- Half of a walking robot's knee. Two identical halves join at the datum plane, one facing up and one down, in both legs. 40 a year.
- Datum: centre of the joining plane; x across, y to the rear, z away from the plane.
- Four leg bars pivot outside it on M4 screws at (y, z) = (−38, 38) and (38, 20). Their inner faces are at x = ±52, and a crank needs 4.8 mm of the space beside this part.
- Two servos inside, back to back, each 32 × 32.5 × 37.5 mm behind a 4 mm housing. Output axes at (38, 41); M3 screws at y = 38 ± 10.75, z = 46 ± 10.75.
- Each crank bearing, 19 mm across, needs support close to the crank.
- A cross-piece screws to both sides at y = 8, z = 11 and 31.
- A cable with a 12 × 5 mm plug passes from half to half.
- Load: 86 N on one foot; up to 250 N at a pivot when walking.

Everything here mounts on two parallel walls joined by a shelf, so a U of 2 mm sheet does the job. It is laser-cut 5052-H32, folded, then drilled in a jig. The crank seats are reamed in line after bending.

- The walls are 92 mm apart outside. That leaves 6 mm to the bars for the crank, and 88 mm inside for two servos with housings, which take 83 mm.
- The base is 91 mm deep, which puts both pivots 7.5 mm from the wall's edge, enough for M4 clinch nuts.
- At the rear each wall rises to an ear, 32 mm wide and 62 mm high, round the servo's screws and the 19.03 mm bearing seat. The front stays at 45.5 mm.
- The shelf has clearance holes at x = 33 and nut holes at x = −33. Turned over, each half screws into the other's nuts, so one part serves all four places.
- A 44 × 28 mm window passes the cable; another, 44 × 16 mm, saves mass.

CAD program (build123d, mm):

```python
"""Knee bracket."""

import math
from build123d import *

SIDES = (-1, 1)
SHEET = 2  # the bracket's thickness
CLEAR_M3 = 3.4
CLOSE_M3 = 3.2
NUT_HOLE_M3 = 4.2
NUT_HOLE_M4 = 5.4
NUT_EDGE = 7.5  # from the middle of an M4 clinch nut to the sheet's edge
WINDOW_CORNER = 5
SERVO_OFFSET = 5  # from the output's axis to the middle of the case
SERVO_HOLES = 21.5  # four M3 on a square
SERVO_MOUNT = [(i * SERVO_HOLES / 2, SERVO_OFFSET + j * SERVO_HOLES / 2) for i in SIDES for j in SIDES]
CRANK_BEARING_D = 19
CRANK_SEAT = CRANK_BEARING_D + 0.03
BACK_WINDOW = (44, 16)
PIVOT_Y = 38
KNEE_FRONT, KNEE_REAR = 38, 20  # pivots, from the knee's shelf
KNEE_PIVOTS = [(-PIVOT_Y, KNEE_FRONT), (PIVOT_Y, KNEE_REAR)]
PITCH_OFFSET = 21  # from the rear pivot to the servo's axis
BRACKET_SPAN, BRACKET_DEPTH, BRACKET_CORNER = 92, 2 * (PIVOT_Y + NUT_EDGE), 6
KNEE_HEIGHT = KNEE_FRONT + NUT_EDGE
EAR_W, EAR_FOOT, EAR_TOP, EAR_CORNER = 32, 28, 62, 5  # carries the servo
KNEE_WINDOW = (44, 28)
KNEE_SCREWS = [(33, -10), (33, 30)]
KNEE_NUTS = [(-x, y) for x, y in KNEE_SCREWS]
WEB_Y = 16
KNEE_WEB_Z = 21  # the servos' plugs pull out over it
WEB_SCREW = 8
WEB_PITCH = 20
STANDING = (Align.CENTER, Align.MIN)


def u_section(span, height, sheet):
    """The section of a sheet bent to a U, with an inside radius of one thickness."""
    with BuildSketch() as section:
        Rectangle(span, height, align=STANDING)
        fillet(section.vertices().group_by(Axis.Y)[0], 2 * sheet)
        with Locations((0, sheet)):
            RectangleRounded(span - 2 * sheet, 2 * height, sheet, align=STANDING, mode=Mode.SUBTRACT)
    return section.sketch


def corners_at(sketch, *places):
    return [v for v in sketch.vertices() if any(math.dist((v.X, v.Y), place) < 0.01 for place in places)]


half, near, far = BRACKET_DEPTH / 2, PIVOT_Y - EAR_W / 2, PIVOT_Y + EAR_W / 2
ear = [(half, KNEE_REAR), (far, EAR_FOOT), (far, EAR_TOP), (near, EAR_TOP), (near, KNEE_HEIGHT)]
with BuildPart() as bracket:
    with BuildSketch(Plane.YZ) as side:
        Polygon((-half, 0), (half, 0), *ear, (-half, KNEE_HEIGHT), align=None)
        fillet(corners_at(side, *ear), EAR_CORNER)
        fillet(corners_at(side, (-half, KNEE_HEIGHT)), BRACKET_CORNER)
        with Locations(KNEE_PIVOTS):
            Circle(NUT_HOLE_M4 / 2, mode=Mode.SUBTRACT)
        with Locations((WEB_Y - WEB_SCREW, KNEE_WEB_Z)), GridLocations(0, WEB_PITCH, 1, 2):
            Circle(CLEAR_M3 / 2, mode=Mode.SUBTRACT)
        with Locations((PIVOT_Y, KNEE_REAR + PITCH_OFFSET)):
            Circle(CRANK_SEAT / 2, mode=Mode.SUBTRACT)
            with Locations(SERVO_MOUNT):
                Circle(CLOSE_M3 / 2, mode=Mode.SUBTRACT)
    extrude(amount=BRACKET_SPAN / 2, both=True)
    extrude(Plane.XZ * u_section(BRACKET_SPAN, EAR_TOP + SHEET, SHEET), amount=BRACKET_DEPTH, both=True, mode=Mode.INTERSECT)
    with BuildSketch():
        RectangleRounded(*KNEE_WINDOW, WINDOW_CORNER)
        with Locations((0, PIVOT_Y - BACK_WINDOW[1] / 2)):
            RectangleRounded(*BACK_WINDOW, WINDOW_CORNER)
        with Locations(KNEE_SCREWS):  # back to back, each is screwed into the other's nuts
            Circle(CLEAR_M3 / 2)
        with Locations(KNEE_NUTS):
            Circle(NUT_HOLE_M3 / 2)
    extrude(amount=SHEET, mode=Mode.SUBTRACT)

result = bracket.part
```
